- Stands between a motor's housing and its power socket, and encloses the leads and the earth screw on the way. Datum: the flat on the housing.
- Housing: a flat 28 mm square, with four M3 threads on a 19.5 mm square.
- Socket: a foot 25.7 mm square, held 13 mm above the flat, with its own O-ring, 21 mm outside, pressed on the face below it. The same four M3 x 20 screws hold both.
- An 18 x 1.5 mm O-ring must seal on the housing's flat.
- On the flat, inside: an earth washer 7 mm across, 4.5 mm to one side of the centre, and a lead grommet 9 mm across, 3.6 mm to the other.
- IP65; plugging by hand is the only load.
- 20,000 a year.

Two faces 13 mm apart, a hole and four screw ways: A380 die-cast to size does all of it, with no cutting afterwards, only tumbling and paint. Every hole therefore has draft.

The block is 26 mm square at the foot and 25.6 at the top, to match the socket. The bore is 16 mm at the top, which leaves a flat face for the socket's O-ring. It widens by 2 degrees a side to 16.9 mm toward the housing. The earth washer reaches 8 mm from the centre and the grommet 8.1, so both lie within the lower O-ring, which is 18 mm inside.

Underneath, a recess 21 mm across and 1.15 mm deep takes the lower O-ring and squeezes its 1.5 mm cord by 23 %. It is open to the bore, so the core that forms the bore also forms the recess. The screw holes are 3.4 mm at the top and open slightly downward.

The model, in build123d:

```python
"""Power riser."""

import math
from build123d import *

GROOVE_DEPTH = 1.15
SOCKET_W = 26
SOCKET_SCREWS = 19.5
SOCKET_BORE = 16
SOCKET_SEAL_D = 21
SEAT_Y = 44
POWER_SOCKET = (-13, 57, 140)
CLEARANCE = {3: 3.4, 4: 4.5, 5: 5.5}
LOW = (Align.CENTER, Align.CENTER, Align.MIN)


def tan(angle):
    return math.tan(math.radians(angle))


def polygon(*points, on=Plane.XY):
    """A polygon of (x, y) corners; a third number rounds that corner."""
    with BuildSketch(on) as sketch:
        with BuildLine():
            Polyline(*[p[:2] for p in points], close=True)
        make_face()
        for x, y, radius in (p for p in points if len(p) > 2):
            fillet(sketch.vertices().sort_by_distance((x, y, 0))[0], radius)
    return sketch.sketch


def profile(*points):
    """A half section of (radius, z) corners, to be revolved."""
    return polygon(*points, on=Plane.XZ)


height = POWER_SOCKET[1] - SEAT_Y

with BuildPart() as part:
    with BuildSketch():
        RectangleRounded(SOCKET_W, SOCKET_W, 1.2)
    extrude(amount=height, taper=0.8)
    bore = SOCKET_BORE / 2
    revolve(profile((0, 0), (SOCKET_SEAL_D / 2 + 0.05, 0), (SOCKET_SEAL_D / 2, GROOVE_DEPTH), (bore + height * tan(2), GROOVE_DEPTH), (bore, height), (0, height)),
            Axis.Z, mode=Mode.SUBTRACT)
    with GridLocations(SOCKET_SCREWS, SOCKET_SCREWS, 2, 2):
        Cone(CLEARANCE[3] / 2 + height * tan(1), CLEARANCE[3] / 2, height, align=LOW, mode=Mode.SUBTRACT)

result = part.part
```
